Please design the upper end of a small screw actuator's housing. The whole actuator hangs from it and rocks about 3 degrees; the datum is that rocking axis.

- Barrel below: 19.5 mm outside, shoulder 12 mm under the axis, with an external M18 × 0.5 thread standing 5 mm up from it.
- Motor: its two solder tags rise to 4.5 mm under the axis, within 4.5 mm of the centre line. Two 1.6 mm wires go up from them.
- Wire exit: a rubber sleeve that buttons into a 5 mm hole in a wall 2 mm thick, on the centre line.
- Two steel pivot pins, one each side: 4.03 mm press shank, 3.7 mm long, under a 4.94 mm journal whose shoulder sits 9.2 mm from the centre line.
- Frame: two bosses, 20 mm apart, one either side.

The screw pulls or pushes with up to 242 N, shared by the pins. It is used outdoors. We build 400 actuators a year.

The frame leaves 20 mm and the barrel is 19.5 mm, so the cap is 19.5 mm too and clears each boss by 0.25 mm. It is turned from 6061-T6 and anodised.

From below it has the M18 × 0.5 thread, cut in a bore 6.5 mm deep so the barrel's 5 mm spigot never bottoms. The wall there is only 0.75 mm, but 242 N over about 44 mm² is 5.5 MPa.

Higher up the bore narrows to 11 mm. That still clears the tags and wires, and leaves 3.7 mm of wall behind each pivot seat, just the length of the press shank, so no pin end sticks out among the wires. The seats are milled flat, 6 mm across, down to 9.2 mm from the centre line, because a shoulder cannot sit square on a round surface.

The roof is 2 mm with a 5 mm hole for the sleeve, and ends 5 mm above the axis.

The model, in CadQuery:

```python
"""Cap."""

import cadquery as cq

CASE_D = 19.5
CAP_TOP = 5
CAP_SEAM = -12
CAP_THREAD_D = 18
SPIGOT_L = 5
RELIEF_W = 1.5
SEAM_CHAMFER = 0.1
CAP_CHAMFER = 0.4
CAP_ROOF = 2
CAP_BORE_D = 11
SLEEVE_HOLE_D = 5
HANGER_SHANK_D = 4
HANGER_SEAT_X = 9.2
HANGER_SEAT_D = 6
SIDES = (1, -1)


r, thread = CASE_D / 2, CAP_THREAD_D / 2
thread_top = CAP_SEAM + SPIGOT_L + RELIEF_W
cap = (
    cq.Workplane("XZ")
    .polyline([
        (SLEEVE_HOLE_D / 2, CAP_TOP),
        (r - CAP_CHAMFER, CAP_TOP),
        (r, CAP_TOP - CAP_CHAMFER),
        (r, CAP_SEAM + SEAM_CHAMFER),
        (r - SEAM_CHAMFER, CAP_SEAM),
        (thread, CAP_SEAM),
        (thread, thread_top),
        (CAP_BORE_D / 2, thread_top),
        (CAP_BORE_D / 2, CAP_TOP - CAP_ROOF),
        (SLEEVE_HOLE_D / 2, CAP_TOP - CAP_ROOF),
    ])
    .close()
    .revolve(360, (0, 0, 0), (0, 1, 0))
)
for side in SIDES:
    seat = cq.Plane(origin=(side * r, 0, 0), xDir=(0, 1, 0), normal=(side, 0, 0))
    cap = (
        cap.copyWorkplane(cq.Workplane(seat))
        .pushPoints([(0, 0)])
        .cboreHole(HANGER_SHANK_D, HANGER_SEAT_D, r - HANGER_SEAT_X, r)
    )

result = cap
```
